Three motors sit on the back of a robot's elbow, above a flat deck and behind the upright wall of a gear case. They need a hood.

Measure back from that wall, up from the deck, and sideways from the middle. The motors are 60 mm square and reach 123 mm back. Their axes are at 20 left and 94 up, 43 left and 32 up, and 35 right and 32 up. Their plugs need another 40 mm behind them. Four posts with M5 threads end 100 mm up, at 25 and 145 mm back, 86 mm to each side.

The deck is 211 mm wide and runs 175 mm back. The gear case is 210 mm wide and 136 mm high, with sloping shoulders, and the hood should carry on its lines. Foam strips, 1 mm when squeezed, seal against wall and deck. Keep out splashes and survive rough handling. 1,200 hoods a year.

The hood is a box open at the front and below, injection-moulded in ABS with 3 mm walls. At 1,200 a year the mould pays, and the colour goes right through, so scratches show less.

Its section is that of the gear case. It ends 172 mm behind the wall, which leaves 46 mm for the plugs. The rear edges are rounded by 12 mm. A low ridge runs slantwise over the left half of the top. Its crest is level and the top falls away to the side, so it is 3.5 to 5 mm high.

An upright rear wall would drag in the mould, and the open front has to shut off against steel. So the hood leans 3° in its mould, which gives both faces their draft.

The four screws stand in wells whose 3 mm floors rest on the posts. The wells open upward by 4.5° a side: 3° for the lean, and 1.5° of draft that is left.

The front and lower rims stop 1 mm short of wall and deck, and press on the foam there.

The model, in build123d:

```python
"""Hood. x points forward, y left and z up; the gear case's wall is at x = 60, the deck at z = -22, and the middle at y = 0."""

import math
from dataclasses import dataclass
from build123d import *

CLEARANCE = {3: 3.4, 4: 4.5, 5: 5.5, 6: 6.6, 8: 9, 10: 11, 12: 13.5, 16: 18.5}
COUNTERBORE = {3: 6.5, 4: 8, 5: 10, 6: 11, 8: 15, 10: 18, 16: 36}
PITCH = {3: 0.5, 4: 0.7, 5: 0.8, 6: 1, 8: 1.25, 10: 1.5, 12: 1.75, 16: 2}
CENTRE = (0, 0)
DRAFT = 1.5
LEAD_IN = 0.5


def polar(r, angle, about=CENTRE):
    return about[0] + r * math.cos(math.radians(angle)), about[1] + r * math.sin(math.radians(angle))


def heading(a, b):
    return math.degrees(math.atan2(b[1] - a[1], b[0] - a[0]))


def corners(u, v, about=CENTRE):
    return [(about[0] + a * u, about[1] + b * v) for a, b in ((1, 1), (-1, 1), (-1, -1), (1, -1))]


def discs(r, *spots):
    """An outline is a list of discs (u, v, r), counter-clockwise, with a band drawn tight round them."""
    return [(*spot, r) for spot in spots or [CENTRE]]


def grown(outline, by):
    return [(u, v, r + by) for u, v, r in outline]


@dataclass(frozen=True)
class Cut:
    """A machined feature, entered from `side` at `level`.

    drill, tap, ream and seat: holes of diameter `size` at `spots`. mill: an outline `size`, sunk by `depth`;
    only a `band` along its edge holds metal. face: the rectangle `size`, taken down by `depth`.
    spigot: a boss of diameter `size`, with a `band` round it sunk by `depth`.
    """
    kind: str
    size: object
    depth: float
    side: object
    level: float
    spots: list = (CENTRE,)
    through: bool = False
    pitch: float = 0
    band: float = 0
    in_jig: bool = False


def outward(side):
    return -1 if isinstance(side, str) and side[0] == "-" else 1


@dataclass(frozen=True)
class Screws:
    """Screws that come from `side`, clamp `grip`, and enter their threads at `level`."""
    d: int
    length: int
    side: object
    level: float
    grip: float
    spots: list
    standard: str = "ISO4762"

    seat = property(lambda s: s.level + outward(s.side) * s.grip)

    def holes(self, depth=0):
        return Cut("drill", CLEARANCE[self.d], depth or self.grip, self.side, self.seat, self.spots, through=True)

    def sunk(self, depth):
        return Cut("spot", COUNTERBORE[self.d], depth, self.side, self.seat + outward(self.side) * depth, self.spots)

    def tapped(self, through=0):
        return Cut("tap", self.d, through or math.ceil(self.length - self.grip + 1.5 * PITCH[self.d]), self.side, self.level, self.spots,
                   bool(through))


FOAM_SET = 1
HOOD_REAR = -112
MOTOR_WALL = 60
ELBOW_DECK = -22
SECTION = discs(15, (90.5, -45), (88, 72), (64, 97), (0, 99), (-64, 97), (-88, 72), (-90.5, -45), (0, -47.5))
HOOD_WALL, HOOD_EDGE, HOOD_FILLET = 3, 12, 1.5
HOOD_LEAN = 3
HOOD_WELL = 6
CREASE = [(-80, 56), (-18, 16)]
HOOD_POSTS = corners(60, 86, (-25, 0))
HOOD_POST = 100
HOOD_SCREWS = Screws(5, 12, "+Z", ELBOW_DECK + HOOD_POST, HOOD_WALL, HOOD_POSTS)


def sheet(side, level=0):
    """The sketch plane at a level along an axis; (u, v) are the other two coordinates, in their order."""
    if isinstance(side, Plane):
        return side.offset(level)
    return {"X": Plane.YZ.offset(level), "Y": Plane.XZ.offset(-level), "Z": Plane.XY.offset(level)}[side[-1]]


def normal(side):
    return (sheet(side, 1).origin - sheet(side).origin) * outward(side)


def on(side, level, spot=CENTRE, turn=0):
    """A place on such a plane, with z pointing to that side and x turned from u toward v."""
    plane = sheet(side, level)
    u, v = polar(1, turn)
    return Plane(plane.from_local_coords(tuple(spot)), plane.x_dir * u + plane.y_dir * v, normal(side)).location


def band(outline):
    """The arcs (centre, radius, from, to) of an outline, counter-clockwise; straight lines join them."""
    if len(outline) == 1:
        return [(outline[0][:2], outline[0][2], 0, 360)]
    leave = [heading(a, b) - math.degrees(math.acos((a[2] - b[2]) / math.dist(a[:2], b[:2])))
             for a, b in zip(outline, outline[1:] + outline[:1])]
    return [(disc[:2], disc[2], leave[k - 1], leave[k - 1] + (leave[k] - leave[k - 1]) % 360) for k, disc in enumerate(outline)]


def drawn(outline):
    """The sketch of an outline."""
    with BuildSketch() as sketch:
        if len(outline) == 1:
            with Locations(outline[0][:2]):
                Circle(outline[0][2])
        else:
            arcs = [[polar(r, angle, centre) for angle in (a, (a + b) / 2, b)] for centre, r, a, b in band(outline)]
            with BuildLine():
                for last, arc in zip(arcs[-1:] + arcs, arcs):
                    Line(last[2], arc[0])
                    ThreePointArc(*arc)
            make_face()
    return sketch.sketch.face()


def polygon(points, radius=0):
    with BuildSketch() as sketch:
        Polygon(*[p[:2] for p in points], align=None)
        for u, v, *r in points:
            if r or radius:
                fillet(sketch.vertices().sort_by_distance((u, v, 0))[0], r[0] if r else radius)
    return sketch.sketch.face()


def pad(side, outline, start, end, draft=0, edge=0, far=None, both_edges=False, mode=Mode.ADD):
    """Extrudes an outline from one level to another. It narrows by the draft, or to the outline `far`; `edge` rounds the far end."""
    near = sheet(side, start) * drawn(outline)
    way = sheet(side, end).origin - sheet(side, start).origin
    with BuildPart() as feature:
        if draft or far:
            loft([near, sheet(side, end) * drawn(far or grown(outline, -way.length * math.tan(math.radians(draft))))], ruled=True)
        else:
            extrude(near, way.length, dir=way)
        if edge:
            ends = feature.faces().sort_by(Axis((0, 0, 0), way))
            fillet(ends[-1].edges() + (ends[0].edges() if both_edges else []), edge)
    add(feature.part, mode=mode)


def slab(side, points, start, end, radius=0, mode=Mode.ADD):
    """Extrudes a polygon from one level to another."""
    way = sheet(side, end).origin - sheet(side, start).origin
    extrude(sheet(side, start) * polygon(points, radius), way.length, dir=way, mode=mode)


def spin(points, place=Location(), mode=Mode.ADD):
    """Revolves a half section (r, z, corner radius if any)."""
    revolve(place * (Plane.XZ * polygon(points)), Axis(place), mode=mode)


def pilot(cut):
    """The drill that goes before a tap or reamer: diameter and depth."""
    pitch = cut.pitch or PITCH.get(cut.size)
    d, more = {"tap": lambda: (round(cut.size - pitch + 0.01, 1), 2 * pitch), "ream": lambda: (round(cut.size - 0.2, 1), 1.5),
               "drill": lambda: (cut.size, 0)}[cut.kind]()
    return d, cut.depth + (0 if cut.through else more)


def cutters(cut):
    """The rooms that a machined feature takes away."""
    floor = cut.level - outward(cut.side) * cut.depth
    with BuildPart() as tool:
        if cut.kind == "face":
            (u0, v0), (u1, v1) = cut.size
            slab(cut.side, [(u0, v0), (u1, v0), (u1, v1), (u0, v1)], cut.level, floor)
        elif cut.kind == "mill":
            pad(cut.side, cut.size, cut.level, floor)
        elif cut.kind == "spigot":
            r = cut.size / 2
            spin([(r - LEAD_IN, 0), (r, -LEAD_IN), (r, -cut.depth), (r + cut.band, -cut.depth), (r + cut.band, 0)])
        else:
            r = cut.size / 2
            wall = [(r + LEAD_IN, 0), (r, -LEAD_IN)] if cut.kind == "seat" else [(r, 0)]
            wall += [(r, -cut.depth)]
            if cut.kind in ("tap", "ream") and not cut.through:
                d, depth = pilot(cut)
                to_the_point = cut.kind == "ream" and cut.in_jig  # the jig's reamer goes as deep as its drill
                wall[-1:] = [(r, -depth)] if to_the_point else [wall[-1], (d / 2, -cut.depth)]
                wall += [(d / 2, -depth)]
            point = wall[-1][0] * math.tan(math.radians(31 if cut.in_jig else 20)) if cut.kind in ("tap", "ream", "drill") and not cut.through else 0
            spin([(0, 0), *wall, (0, wall[-1][1] - point)])
    return [tool.part] if cut.kind in ("face", "mill") else [on(cut.side, cut.level, spot) * tool.part for spot in cut.spots]


def machine(cuts):
    """Cuts faces, pockets and seats one by one, then the spot faces, then the holes."""
    batches = [[cut] for cut in cuts if cut.kind in ("face", "mill", "seat", "spigot")]
    batches += [[cut for cut in cuts if cut.kind in kinds] for kinds in (["spot"], ["drill", "tap", "ream"])]
    for batch in filter(None, batches):
        add([solid for cut in batch for tool in cutters(cut) for solid in tool.solids()], mode=Mode.SUBTRACT, clean=False)


def hood_form(inset=0, past=-FOAM_SET):
    """The solid that the hood's outside encloses; with an inset, its inside. It runs `past` the motor wall and the deck."""
    top = SECTION[3][1] + SECTION[3][2]
    with BuildPart() as form:
        pad("X", grown(SECTION, -inset), MOTOR_WALL + past, HOOD_REAR + inset, edge=HOOD_EDGE - inset)
        split(bisect_by=Plane.XY.offset(ELBOW_DECK - past))
        pad("Z", discs(20 - 1.4 * inset, *CREASE), top - 12, top + 3 - inset, 45, edge=2)
        fillet(form.new_edges, HOOD_FILLET + inset)
        floor, r = HOOD_SCREWS.seat - inset, HOOD_WELL + inset
        mouth = r + (top - floor) * math.tan(math.radians(HOOD_LEAN + DRAFT))
        for at in HOOD_POSTS:  # the screws' wells
            spin([(0, 0), (r, 0, HOOD_FILLET + inset), (mouth, top - floor), (0, top - floor)], on("+Z", floor, at), Mode.SUBTRACT)
            if inset:
                fillet(form.new_edges, HOOD_FILLET)
    return form.part


def through(body, *points):
    return [body.point(*point) for point in points]


with BuildPart() as hood:
    add(hood_form())
    add(hood_form(HOOD_WALL, 1), mode=Mode.SUBTRACT)
    machine([HOOD_SCREWS.holes()])

result = hood.part
```
